- Carries a swivelling holder, in which a hand-held water gun hangs, on the door of a benchtop purifier.
- Datum: the vertical pivot axis, and the top of the holder's floor (z = 0).
- Door: four screw bosses for 2.9 mm screws at x = ±54, z = -1 and 29, with faces 14 mm behind the axis. They face into the cabinet. Between them the door has a window, 56 mm wide, from z = -2 to 29, through which the holder is reached.
- Holder: an M5 stud rises on the axis; a 20 mm friction washer on it ends at z = 7. Two upright legs, 31 mm apart inside and 27 mm high, reach 2 mm behind the axis.
- The holder must swing at least 35° each way, then stop.
- Worst load: 20 N down, 122.5 mm from the axis, at any swing angle.
- Splashes and ethanol wipes. 2,000 a year.

The load is small but far out: 20 x 122.5 = 2,450 N mm at the pivot. I use one piece of 4 mm steel, laser-cut, folded and powder-coated. A plate of 122 x 46 mm screws to the door's bosses and covers much of the window. A tongue cut from its middle folds forward to the pivot.

The tongue is 20 mm wide, like the washer beneath it. At the 5.3 mm stud hole 14.7 mm of width is left, a modulus of 39 mm³, so the stress is 62 MPa against a yield of 235 MPa. At the fold, at most 18 mm further back, the full width sees about 53 MPa.

The tongue's edges are also the stops. At about 42.5° the heel of a holder leg meets them, so no extra stop is needed. The inner bend radius equals the thickness, and a slot each side of the fold keeps the plate from tearing.

The part in CadQuery (millimetres):

```python
"""Bracket. Covers the door's window but for the notch round its tongue; the tongue carries the holder, and stops it both ways. Built about the pivot."""

import math

import cadquery as cq

CLEAR_M3 = 3.4
BRACKET_Y, BRACKET_T, BRACKET, BRACKET_Z, BRACKET_HOLES = -10, 4, (122, 46), 264, (108, 30)
PIVOT = cq.Vector(0, -24, 250)
EYE_R, TONGUE_W, PIVOT_D, WASHER_T = 10, 20, 5, 1
FORK_H = 6

t, back, middle = BRACKET_T, BRACKET_Y + BRACKET_T - PIVOT.y, BRACKET_Z - PIVOT.z
root = FORK_H + WASHER_T + 2 * t

plate = (
    cq.Workplane("XZ", origin=(0, back, middle))
    .rect(*BRACKET)
    .extrude(t)
    .edges("|Y")
    .fillet(3)
)
holes = (
    cq.Workplane("XZ", origin=(0, back, middle))
    .rarray(*BRACKET_HOLES, 2, 2)
    .circle(CLEAR_M3 / 2)
    .extrude(t)
)
window = (
    cq.Workplane("XZ", origin=(0, back, root))
    .center(0, -BRACKET[1] / 2)
    .rect(TONGUE_W + 2 * t, BRACKET[1])
    .extrude(t)
)
reliefs = (
    cq.Workplane("XZ", origin=(0, back, root))
    .pushPoints([(-(TONGUE_W + t) / 2, 0), ((TONGUE_W + t) / 2, 0)])
    .slot2D(2 * t, t, 90)
    .extrude(t)
)

# A bend of inner radius t and its leg
bend = back - 2 * t
c = math.sqrt(0.5)
tongue = (
    cq.Workplane("YZ")
    .moveTo(0, root - t)
    .lineTo(bend, root - t)
    .threePointArc((bend + t * c, root - t * c), (back - t, root))
    .lineTo(back, root)
    .threePointArc((bend + 2 * t * c, root - 2 * t * c), (bend, root - 2 * t))
    .lineTo(0, root - 2 * t)
    .close()
    .extrude(TONGUE_W / 2, both=True)
)

eye = cq.Workplane("XY", origin=(0, 0, FORK_H + WASHER_T)).circle(EYE_R).extrude(t)
pivot_hole = (
    cq.Workplane("XY", origin=(0, 0, FORK_H + WASHER_T))
    .circle(PIVOT_D / 2 + 0.15)
    .extrude(t)
)

result = (
    plate.cut(holes)
    .cut(window)
    .cut(reliefs)
    .union(tongue)
    .union(eye)
    .cut(pivot_hole)
)
```
